The shaft of a scroll vacuum pump joins its motor to the orbiting scroll. Distances start at the rear face of the scroll's bearings.

- Ahead, 0–28 mm: two scroll bearings, bore 35 mm, 4 mm off the shaft's axis. An M8 × 20 countersunk screw clamps their inner rings through a 6 mm washer.
- Behind: counterweight, bore 40 mm, 8.35–54.35 mm; two main bearings, bore 35 mm, 62.85–90.85 mm; spacer to 124.85 mm; rotor and trim weight, bore 24 mm, to 198.85 mm; tail bearing, bore 15 mm, 209.85–222.85 mm.
- Keyways opposite the crank: 12 mm wide in the counterweight, 8 mm in rotor and trim weight.
- Gas pushes sideways with 1,025 N, 58.65 mm ahead, and this load turns with the shaft. Thrust is 1,130 N and reverses. Torque is 4.1 N m at 1,800 rpm.
- Tilt closes a scroll gap of only 0.125 mm.
- A 4 mm hex key turns the tail by hand.
- 4,000 a year, running in air.

Tilt decides the thickness: 35 mm in both bearing pairs and mostly 40 mm between them. Where the shaft enters the main pair, 1,025 N at 121.5 mm gives only 30 N/mm². The most stressed section is the front of the 24 mm rotor seat. The tail bearing holds about 1,000 N, 93 mm away, which gives 69 N/mm² before the step and keyway raise it.

It is turned from 42CrMo4 bar bought at 30 HRC, with the crank cut in offset jaws and the bearing seats ground. As the load turns with the shaft, the inner rings can slip on with 0.01 mm of play, provided they are clamped. An M20 × 1.5 nut therefore presses trim weight, rotor, spacer and main rings against the 40 mm shoulder. The 35 mm seat ends 1.5 mm short of the rotor, and the crank 0.5 mm short of its bearings, so the clamping reaches the rings.

A 51 mm collar stops the counterweight.

CAD program (FreeCAD, mm):

```python
"""Crankshaft. z = 0 is the crank's shoulder"""

from math import cos, radians, sin, tan

import FreeCAD as App
import Part
from FreeCAD import Vector

FORGE_DRAFT = 3
THROW = 4
ORBIT_X = -16
PLATE_T = 10
HUB_L = 33
MAIN, TAIL = (35, 62, 14), (15, 42, 13)  # bearings 7007 B, in preloaded pairs back to back, and 6302
PAIR, NIP = 2 * MAIN[2], 0.15  # the outer rings stand proud of their seats, so that the retainers clamp them
CRANK_X = ORBIT_X - PLATE_T - HUB_L - NIP
WEIGHT_X = -67.5
MAIN_X = -122
MOTOR_X = -184
TAIL_X = -269
WEIGHT, TRIM = (40, 25, 47, 46, 12), (24, 18, 35, 24, 8)  # bore, hub radius, lobe radius, length, key
KEY_H, KEY_DEEP = {8: 7, 12: 8}, {8: 4, 12: 5}  # DIN 6885, by the key's width
SLIP = 0.01
NUT_M = 20
HEX_AF = 4.05
HEX_DEEP = 6
KEYS = [(WEIGHT_X - WEIGHT[3] / 2, 28, WEIGHT[4]), (MOTOR_X - 36, 63, TRIM[4])]  # middle, length, width
SHAFT = [(d, x - CRANK_X) for d, x in ((51, WEIGHT_X), (WEIGHT[0] - 0.06, MAIN_X), (MAIN[0] - SLIP, MOTOR_X + 1.5),
                                       (TRIM[0] - 0.03, TAIL_X + 15), (17.5, TAIL_X + 12), (NUT_M, TAIL_X + 1), (TAIL[0] - SLIP, TAIL_X - TAIL[2] + 0.5))]
CRANK_L, CHEEK_D, CHEEK_L = PAIR - 0.5, 42, 5


def rod(d, z0, z1, at=(0, 0)):
    return Part.makeCylinder(d / 2, abs(z1 - z0), Vector(*at, min(z0, z1)))


def post(d, z0, z1, at=(0, 0), draft=FORGE_DRAFT):
    """A drafted round, d across at its free end z1."""
    h = abs(z1 - z0)
    return Part.makeCone(d / 2 + h * tan(radians(draft)), d / 2, h, Vector(*at, z0), Vector(0, 0, z1 - z0))


def hexagon(flats, z0, z1):
    r = flats / 2 / cos(radians(30))
    points = [Vector(r * cos(radians(a)), r * sin(radians(a)), z0) for a in range(0, 360, 60)]
    return Part.Face(Part.makePolygon(points + points[:1])).extrude(Vector(0, 0, z1 - z0))


def keyway(length, width, y, z):
    """A round-ended slot along z, cut from its floor at y outwards to -y."""
    r = width / 2
    low, high = z - length / 2 + r, z + length / 2 - r
    outline = [
        Part.Arc(Vector(-r, y, high), Vector(0, y, high + r), Vector(r, y, high)),
        Part.LineSegment(Vector(r, y, high), Vector(r, y, low)),
        Part.Arc(Vector(r, y, low), Vector(0, y, low - r), Vector(-r, y, low)),
        Part.LineSegment(Vector(-r, y, low), Vector(-r, y, high)),
    ]
    return Part.Face(Part.Wire([c.toShape() for c in outline])).extrude(Vector(0, -KEY_H[width], 0))


crank = rod(MAIN[0] - SLIP, 0, CRANK_L, (0, THROW))
cheek = rod(CHEEK_D, -CHEEK_L, 0, (0, THROW))
steps = [rod(d, z0, z1) for (d, z1), (_, z0) in zip(SHAFT, [(0, -CHEEK_L)] + SHAFT)]
shaft = crank.multiFuse([cheek] + steps).removeSplitter()

edges = sorted(shaft.Edges, key=lambda e: e.CenterOfMass.z)
shaft = shaft.makeChamfer(0.8, [edges[0], edges[-1]])
shaft = shaft.cut(rod(8, CRANK_L - 16, CRANK_L, (0, THROW)))  # M8 thread for the screw that clamps the scroll bearings

# centre hole, and a socket to turn the pump by hand
end = SHAFT[-1][1]
for tool in (post(0, end, end + 5, draft=30), rod(4.2, end, end + HEX_DEEP + 2), hexagon(HEX_AF, end, end + HEX_DEEP)):
    shaft = shaft.cut(tool)

for (x, length, width), bore in zip(KEYS, (WEIGHT[0], TRIM[0])):
    shaft = shaft.cut(keyway(length, width, KEY_DEEP[width] - bore / 2, x - CRANK_X))

result = shaft.removeSplitter()
Part.show(result)
```
